- Closes the inner side of a small toothed-belt drive to fingers and carries its cover.
- Datum: the roller's axis, on the flat outer face shared by a bearing plate and a leg. x runs level toward the motor, z down.
- Shafts: roller at 0, 0; motor at x 101, z 43.6. Pulley flanges are 22 across and start 3.4 mm from the face.
- The belt's two runs leave 17 mm free between them.
- Threads: M5 in the plate at x 30, z 0; M5 in the leg at x 88, z 14. Leg and motor shift ±1.25 mm in x to tighten the belt.
- Screw heads on the face, 9 across: x 48, 68, 89.5 and 112.5, all at z 0.
- Cover: screwed on at 30 and 80 mm along the line between the shafts, with 2.9 mm tapping screws; its inner ceiling is 20.5 mm from the face.
- Indoors; 150 a year.

The drive's back must follow a sloping line between two shafts and still be fixed to a plate and a leg, one of which moves. Pillars, ears and a countersink in one thin piece suit PA12 printed from powder, and 150 a year wouldn't repay a mould.

The base is 3.5 mm thick. Its band is 13.6 mm to each side of the shaft line; the nearest screw head begins at 14.5. Openings of 12 mm radius clear the pulleys by 1 mm, and the motor's is drawn out by 2.5 mm for its shift. It is drawn out along the shaft line, 23° off the shift, so at either end of the shift 1.25 x sin 23° = 0.5 mm of that is lost and 0.5 mm is left.

One ear takes a sunk M5 screw in the plate. The other has a slot along the rail, so the leg can move without taking the guard off.

Two 7 mm pillars stand on the shaft line, between the belt's runs, with about 5 mm free on each side. They rise to the cover's ceiling and have 2.3 mm pilots for its screws. This keeps the cover's fixings inside its outline.

The part in CadQuery (millimetres):

```python
"""Guard back. It closes the drive toward the room under the conveyor, and carries the cover on two pillars between the belt's runs.

The origin is the brief's datum, but x slopes down along the shaft line to the motor, y points down square to it, and z points out from the face.
"""

import math
import cadquery as cq

CLEAR = {3: 3.4, 4: 4.5, 5: 5.5, 6: 6.6}
PILOT = {2.2: 1.7, 2.9: 2.3}
SINK = 2.24  # head of an ISO 10642 screw over its thread diameter
LEAD_IN = 0.5
AXIS_Z = 60  # rollers, rail slots and frame screws
ROLLER_X = 284
PLATE_TAIL = 78
PLATE_TAPPED = 30
LEG_W = 40
LEG_X = ROLLER_X - PLATE_TAIL - LEG_W / 2
MOTOR_SLIDE = 3  # the motor's leg stands this far from its bearing plate, and slides to slacken or tighten the toothed belt
MOTOR_X = LEG_X - MOTOR_SLIDE
GT2_PITCH = 2
GT2_TEETH = 140
PULLEY_TEETH = 30
DRIVE_C = (GT2_TEETH - PULLEY_TEETH) * GT2_PITCH / 2
DRIVE_SLOPE = math.acos((ROLLER_X - MOTOR_X) / DRIVE_C)
GUARD_R = 13.6
GUARD_H = 18.6
GUARD_WALL = 1.6
GUARD_BACK = 3.5
GUARD_EAR, GUARD_SLOT, GUARD_PILLAR, GUARD_PILLARS = 14, 2.5, 7, (30, 80)
GUARD_LEG_HOLE = (13, 46)  # from the leg's middle toward the roller, and above the table


def guard_holes():
    """The guard's screws; x runs from the roller to the motor shaft."""
    spots = [(PLATE_TAPPED, 0), (ROLLER_X - MOTOR_X - GUARD_LEG_HOLE[0], AXIS_Z - GUARD_LEG_HOLE[1])]
    c, s = math.cos(DRIVE_SLOPE), math.sin(DRIVE_SLOPE)
    return [(x * c + y * s, y * c - x * s) for x, y in spots]


def guard_outline():
    """It leaves the motor's pulley room to slide."""
    length = DRIVE_C + GUARD_SLOT / 2
    return cq.Workplane("XY").moveTo(length / 2, 0).slot2D(length + 2 * GUARD_R, 2 * GUARD_R)


outline, (plate_screw, leg_screw), along_rail = guard_outline(), guard_holes(), -math.degrees(DRIVE_SLOPE)
top = GUARD_BACK + GUARD_H - GUARD_WALL
bore_r = GUARD_R - GUARD_WALL

back = (
    outline.extrude(GUARD_BACK)
    .moveTo(*plate_screw)
    .circle(GUARD_EAR / 2)
    .extrude(GUARD_BACK)
    .moveTo(*leg_screw)
    .slot2D(GUARD_SLOT + GUARD_EAR, GUARD_EAR, along_rail)
    .extrude(GUARD_BACK)
    .moveTo(*leg_screw)
    .rect(GUARD_EAR, -leg_screw[1], centered=(True, False))
    .extrude(GUARD_BACK)
    .moveTo(*leg_screw)
    .slot2D(GUARD_SLOT + CLEAR[5], CLEAR[5], along_rail)  # a slot, since the leg slides
    .cutBlind(GUARD_BACK)
    .moveTo(0, 0)
    .circle(bore_r)
    .cutBlind(GUARD_BACK)
    .moveTo(DRIVE_C, 0)
    .slot2D(GUARD_SLOT + 2 * bore_r, 2 * bore_r)
    .cutBlind(GUARD_BACK)
)
back = (
    back.faces(">Z")
    .workplane(origin=(0, 0, GUARD_BACK))
    .pushPoints([plate_screw])
    .cskHole(CLEAR[5], SINK * 5, 90)
)

pillar_spots = [(x, 0) for x in GUARD_PILLARS]
pillars = cq.Workplane("XY").pushPoints(pillar_spots).circle(GUARD_PILLAR / 2).extrude(top)
back = back.union(pillars).faces(">Z").edges().chamfer(LEAD_IN)
back = (
    back.faces(">Z")
    .workplane(origin=(0, 0, top))
    .pushPoints(pillar_spots)
    .hole(PILOT[2.9], 12.5)
)

result = back
```
